This is the front and sides of an 11 mm thick infrared camera box, closed by a separate back and held in a monitor mount by an M2.5 screw that enters the bottom wall by 5 mm, 9.5 mm right of centre and 7 mm behind the face. Centred inside is a 32 mm square board, 1.2 mm thick, with holes on a 28 mm square for ST2.2 x 9.5 screws, which come through the back and end 1.4 mm behind the face, and an 8 mm lens holder whose lens tip stands 4.6 mm in front of it and sees 100°, behind two filters of 8 x 0.3 mm. A 3.5 mm cable leaves at the rear, 3 mm above the bottom edge and 18.6 mm left of centre, with a tie whose head is 5 x 4.7 x 3.6 mm and must take its pull; no stray infrared may enter, and 200 are made a year without tooling.

Light must come in only through the window, so I print the shell solid in PETG filled with carbon black, face down; clear PETG, or black that is only dyed, can let infrared through. The walls are 1.6 mm and the outside is 45 x 48 mm, which leaves 6.4 mm below the board for the cable.

The depth is set from the front: 0.8 mm of face, 0.6 of filters, 0.4 of air and 4.6 of lens put the board 6.4 mm back, on four bosses. The lens tip is then 1.8 mm behind the face, and a 100° view needs a radius of 1.8 x tan 50° = 2.1 mm there; the window's is 2.5. One 8.4 mm bore seats the filters and centres the lens holder.

A screw in bare plastic would wear with refitting, so a 12 x 7 mm lug has a 3.5 mm hole for a threaded insert. A walled nest traps the tie's head, and the cable is laid into an open notch from the back. By itself, that notch of 4.8 x 6.5 mm stays partly open beside the cable and would let stray infrared in. So once the back is on, I fill the whole gap round the cable, in the notch and in the back, with neutral-cure silicone that holds carbon black. It is wiped flush and cures before the box goes into the mount, so that the box still sits flat there; whoever opens the box later cuts it out and fills the gap anew.

The part in CadQuery (millimetres):

```python
"""Camera shell. The origin is in the middle of the face's outside; seen from the front, x points right, y up and z out of the face."""

import cadquery as cq

CLOSE_FIT = 0.2  # where it is glued in or located
LEAD_IN = 0.4
WALL = 1.6
RIM = 1  # wall that is left round a cover
SCREW_PILOT = 1.8
SCREW_BOSS_D = 5
MOUNT_H = 43.5
LEDGE_PROUD = 1.5
MOUNT_SCREW_X, MOUNT_SCREW_Z = 9.5, 35
INSERT_D, INSERT_L = 3.5, 4
CAMERA_W, CAMERA_L, CAMERA_H = 45, 48, 11
CAMERA_CORNER, CAMERA_EDGE = 2.5, 0.6
WINDOW_D, WINDOW_T = 5, 0.8
LENS_RING_H = 4.6
LUG_W, LUG_T = 12, 7
MODULE_HOLES = 28
MODULE_Z = -6.4
HOLDER_D = 8
CAMERA_CABLE_D = 3.5
CABLE_X, CABLE_Y = -18.6, -21  # where it leaves the box, at the rear edge of the bottom wall
CABLE_NOTCH_W, CABLE_NOTCH_D = 4.8, 6.5
CABLE_Z = -6.5
CABLE_SKEW = 7
TIE_T = 1
TIE_HEAD_L = 5
TIE_HEAD_W = 4.7
TIE_HEAD_H = 3.6
TIE_BACK, NEST_WALL, NEST_H = 12.6, 1.2, 3.4  # its head sits in a nest, which takes pull and push
FACE_Z = MOUNT_H - LEDGE_PROUD
MODULE_SCREWS = [(x * MODULE_HOLES / 2, y * MODULE_HOLES / 2) for x in (-1, 1) for y in (-1, 1)]
CABLE_RUN = cq.Location((CABLE_X, CABLE_Y, CABLE_Z), (0, 0, 1), CABLE_SKEW - 90)  # y points up the cable, into the box


def pilot_hole(length):
    """The hole for a thread-forming screw, rising from its chamfered mouth."""
    radius = SCREW_PILOT / 2
    return (
        cq.Workplane("XZ")
        .polyline([(0, 0), (radius + LEAD_IN, 0), (radius, LEAD_IN), (radius, length), (0, length)])
        .close()
        .revolve(360, (0, 0), (0, 1))
    )


room_w, room_l = CAMERA_W - 2 * WALL, CAMERA_L - 2 * WALL
shell = (
    cq.Workplane("XY")
    .rect(CAMERA_W, CAMERA_L)
    .extrude(-CAMERA_H)
    .edges("|Z")
    .fillet(CAMERA_CORNER)
    .faces(">Z")
    .edges()
    .chamfer(CAMERA_EDGE)
)

# Room for the board, and the rebate for the back
room = (
    cq.Workplane("XY")
    .workplane(offset=-WALL)
    .rect(room_w, room_l)
    .extrude(-CAMERA_H)
    .edges("|Z")
    .fillet(CAMERA_CORNER - WALL)
)
rebate = (
    cq.Workplane("XY")
    .workplane(offset=WALL - CAMERA_H)
    .rect(CAMERA_W - 2 * RIM, CAMERA_L - 2 * RIM)
    .extrude(-WALL)
    .edges("|Z")
    .fillet(CAMERA_CORNER - RIM)
)
shell = shell.cut(room).cut(rebate)
shell = shell.union(cq.Workplane("XY").pushPoints(MODULE_SCREWS).circle(SCREW_BOSS_D / 2).extrude(MODULE_Z))
for x, y in MODULE_SCREWS:
    shell = shell.cut(pilot_hole(-MODULE_Z - WINDOW_T).translate((x, y, MODULE_Z)))

# One bore seats both filters and centres the lens holder; the window clears a 100 degree view
bore_r = HOLDER_D / 2 + CLOSE_FIT
lens_bore = (
    cq.Workplane("XZ")
    .polyline(
        [
            (0, 0),
            (WINDOW_D / 2, 0),
            (WINDOW_D / 2, -WINDOW_T),
            (bore_r, -WINDOW_T),
            (bore_r, LEAD_IN - LENS_RING_H),
            (bore_r + LEAD_IN, -LENS_RING_H),
            (0, -LENS_RING_H),
        ]
    )
    .close()
    .revolve(360, (0, 0), (0, 1))
)
shell = shell.union(cq.Workplane("XY").circle(bore_r + WALL).extrude(-LENS_RING_H)).cut(lens_bore)

# Lug with the insert for the mount's screw
lug = (
    cq.Workplane("XY", origin=(MOUNT_SCREW_X, (LUG_T - CAMERA_L) / 2, -WALL))
    .rect(LUG_W, LUG_T)
    .extrude(WALL - CAMERA_H)
)
insert_hole = (
    cq.Workplane("XZ", origin=(MOUNT_SCREW_X, -CAMERA_L / 2, MOUNT_SCREW_Z - FACE_Z))
    .circle(INSERT_D / 2)
    .extrude(-(INSERT_L + 1.7))
)
shell = shell.union(lug).cut(insert_hole)

# Nest for the head of the cable's tie
tie_head = cq.Plane(
    cq.Location((0, 0, -CABLE_Z)) * CABLE_RUN * cq.Location((-(CAMERA_CABLE_D + TIE_T) / 2, TIE_BACK, 0))
)
nest = (
    cq.Workplane(tie_head)
    .workplane(offset=-WALL)
    .rect(TIE_HEAD_L + 2 * NEST_WALL, TIE_HEAD_W + 2 * NEST_WALL)
    .extrude(WALL - NEST_H)
)
nest_room = (
    cq.Workplane(tie_head)
    .workplane(offset=CABLE_Z + CAMERA_CABLE_D / 2 + TIE_HEAD_H + CLOSE_FIT)
    .rect(TIE_HEAD_L + CLOSE_FIT, TIE_HEAD_W + CLOSE_FIT)
    .extrude(-NEST_H)
    .edges("|Z")
    .fillet(TIE_HEAD_L / 5)
)
shell = shell.union(nest).cut(nest_room)

# The cable is laid into a notch from the back; black silicone then fills the gap round it
notch = (
    cq.Workplane("XZ", origin=(CABLE_X + LEAD_IN, -CAMERA_L / 2, -CAMERA_H))
    .slot2D(2 * CABLE_NOTCH_D, CABLE_NOTCH_W, 90)
    .extrude(-WALL - LEAD_IN)
)
result = shell.cut(notch)
```
